- Gas block of a flow controller for silicon tetrachloride; 3,000 a year. Proof 45 bar; must purge dry.
- Datum: centre of underside, x toward inlet, mm. Room 45 deep.
- Fittings seat at x ±37.7, z 12.7: 9/16-18 studs 9.9 long, 12 × 2 O-rings on 12.2 necks.
- Panel: M4 at (34.5, 9), (−34.5, −9).
- Flow-splitting plug, on the port axis: seats at x −8, M8×1 stud 6 long; its 11.46 land, ending at x 20, needs 0.27 clearance all round.
- Sensor on top: taps at x 23 and −1, O-rings 3 × 1.5; M3 at y ±9 beside each.
- Valve at x −24.1, its block 0.2 clear of the top: M5 nozzle, O-ring 5 × 1.5; spacer ring 17.4/20 seated 1.15 deep; flange O-ring 20 × 1.5; M3×16 screws from below at ±8, ±14.5.
- Brackets: M3 at x 0.2 and 29.2, y −15.2 and 15.45.
- A 38.1-deep cover stands on top.

The block must join two ports, a plug, a sensor and a valve without pockets that hold moisture. I mill it from 316L bar and electropolish it. It measures 76.2 × 38.1 × 25.4 mm, as deep as the cover.

All passages are straight drillings. From the inlet, one stepped hole gives the 12 mm bypass bore, the plug's shoulder and thread, and a 7 mm duct. A 2.5 mm riser lifts the gas into the valve room. It fits between the nozzle's O-ring recess and the flange groove, with about 1 mm of land on each side. The outlet is drilled from the other end, and 1.9 mm of steel stays between the two drill points.

The small O-ring recesses are 1.15 mm deep, which squeezes a 1.5 mm cord by 23%. The valve screws' counterbores go 15.4 mm up from below, so 16 mm screws still reach 5.8 mm into the valve block.

The part in build123d (millimetres):

```python
"""Body."""

import math
from build123d import *

UNF_9_16 = (14.29, 1.411, 12.9)
M3, M4, M5, M8_FINE = (3, 0.5, 2.5), (4, 0.7, 3.3), (5, 0.8, 4.2), (8, 1, 7)
M3_CLEAR = 3.4
HEAD_D = 6
POINT = 140  # drill point
BODY_L, BODY_W, BODY_H = 76.2, 38.1, 25.4
AXIS_Z = 12.7
EDGE = 0.2  # edge break
SPOT_D, SPOT_DEEP = 22.5, 0.4
SEAT_X = BODY_L / 2 - SPOT_DEEP
GLAND_D, GLAND_DEEP, GLAND_LEAD = 15.3, 2.7, 0.3  # O-ring 12 x 2
PORT_TAP, PORT_DRILL = 12.1, 14.2
BYPASS_D, ENTRY_X, SHOULDER_X = 12, 20, -8  # the bypass's bore, from the end of the inlet's tap drill to its shoulder
DUCT_TAP, DUCT_L = 7.5, 10  # behind the shoulder
RISER_D, RISER_OFF, RISER_DEEP = 2.5, 6.5, 11  # from the duct up to the valve room
FEET = [(34.5, 9), (-34.5, -9)]  # MFC foot: two M4 on a diagonal, 69 x 18
FOOT_TAP, FOOT_DRILL = 5, 6.1
SCREW_TAP, SCREW_DRILL = 7, 8.5  # blind M3 holes
SQUEEZED = 1.15
SENSOR_X, TAP_SPAN = 11, 24
TAP_D, TAP_DEEP, TAP_SEAL_D = 2, 9, 6.4  # pressure taps with O-rings 3 x 1.5
BASE_SCREWS = [(i * TAP_SPAN / 2, j * 9) for i in (-1, 1) for j in (-1, 1)]  # a pair beside each seal
BLOCK_L = 28
VALVE_X = (BLOCK_L - BODY_L) / 2
BLOCK_SCREWS = [(i * 8, j * 14.5) for i in (-1, 1) for j in (-1, 1)]
HEAD_DEEP = 15.4  # counterbores under the body
PLAY = 0.1  # on the diameters of the valve's stack
NOZZLE_SEAL_D, NOZZLE_TAP = 8.4, 7.8  # O-ring 5 x 1.5
ROOM_D = 17.4
GROOVE_ID, GROOVE_OD = ROOM_D - PLAY, 23.8  # centres the lower spacer
COVER_X = 14.7
COVER_T = 0.8
BOARD_Y = -11.6
BOARD_T = 1.6
BRACKET_T = 5.6
EAR_X = 14.5
BRACKET_Y = (BOARD_Y - (BOARD_T + BRACKET_T) / 2, BODY_W / 2 - COVER_T - BRACKET_T / 2)
BRACKET_SCREWS = [(COVER_X + i * EAR_X, y) for y in BRACKET_Y for i in (-1, 1)]
UP = (Align.CENTER, Align.CENTER, Align.MIN)


def half_section(points):
    """The face that a turned piece is revolved from: (radius, z) corners."""
    return Face(Wire.make_polygon([(r, 0, z) for r, z in points]))


def cone_of(d):
    return d / 2 / math.tan(math.radians(POINT / 2))


def drilled(*steps):
    """A stepped hole down from z = 0: (diameter, depth) pairs; the last ends in the drill's point."""
    points, top = [(0, 0)], 0
    for d, depth in steps:
        points += [(d / 2, -top), (d / 2, -depth)]
        top = depth
    return Solid.revolve(half_section(points + [(0, -top - cone_of(steps[-1][0]))]), 360, Axis.Z)


def tapped(thread, tap=SCREW_TAP, drill=SCREW_DRILL):
    return drilled((thread[0], tap), (thread[2], drill))


TOP_SCREWS = [(SENSOR_X + x, y) for x, y in BASE_SCREWS] + BRACKET_SCREWS

with BuildPart() as body:
    Box(BODY_L, BODY_W, BODY_H, align=UP)
    chamfer(body.edges(), EDGE)
    # ports: spot face, O-ring gland, 9/16-18 UNF
    for side in (1, -1):
        with Locations(Plane((side * SEAT_X, 0, AXIS_Z), z_dir=(side, 0, 0))):
            Cylinder(SPOT_D / 2, SPOT_DEEP, align=UP, mode=Mode.SUBTRACT)
            add(drilled((GLAND_D, GLAND_DEEP), (UNF_9_16[0], PORT_TAP), (UNF_9_16[2], PORT_DRILL)), mode=Mode.SUBTRACT)
            CounterSinkHole(GLAND_D / 2, GLAND_D / 2 + GLAND_LEAD, GLAND_DEEP, 60)
    # bypass bore and duct to the valve
    with Locations(Plane((SEAT_X, 0, AXIS_Z), z_dir=(1, 0, 0))):
        add(drilled((UNF_9_16[2], SEAT_X - ENTRY_X)), mode=Mode.SUBTRACT)
        shoulder = SEAT_X - SHOULDER_X
        add(drilled((BYPASS_D, shoulder), (M8_FINE[0], shoulder + DUCT_TAP), (M8_FINE[2], shoulder + DUCT_L)), mode=Mode.SUBTRACT)
    # sensor taps, and the screws of sensor and brackets
    with Locations((SENSOR_X, 0, BODY_H)), GridLocations(TAP_SPAN, 0, 2, 1):
        add(drilled((TAP_SEAL_D, SQUEEZED), (TAP_D, TAP_DEEP)), mode=Mode.SUBTRACT)
    with Locations(*[(x, y, BODY_H) for x, y in TOP_SCREWS]):
        add(tapped(M3), mode=Mode.SUBTRACT)
    # nozzle seat, riser and flange groove
    with Locations((VALVE_X, 0, BODY_H)):
        add(drilled((NOZZLE_SEAL_D, SQUEEZED), (M5[0], NOZZLE_TAP), (M5[2], BODY_H - AXIS_Z)), mode=Mode.SUBTRACT)
        with Locations((RISER_OFF, 0)):
            add(drilled((RISER_D, RISER_DEEP)), mode=Mode.SUBTRACT)
    with BuildSketch(Plane((VALVE_X, 0, BODY_H))):
        Circle(GROOVE_OD / 2)
        Circle(GROOVE_ID / 2, mode=Mode.SUBTRACT)
    extrude(amount=-SQUEEZED, mode=Mode.SUBTRACT)
    # underside: valve screws and feet
    with Locations(*[Location((VALVE_X + x, y, 0), (180, 0, 0)) for x, y in BLOCK_SCREWS]):
        CounterBoreHole(M3_CLEAR / 2, HEAD_D / 2, HEAD_DEEP)
    with Locations(*[Location((x, y, 0), (180, 0, 0)) for x, y in FEET]):
        add(tapped(M4, FOOT_TAP, FOOT_DRILL), mode=Mode.SUBTRACT)

result = body.part
```
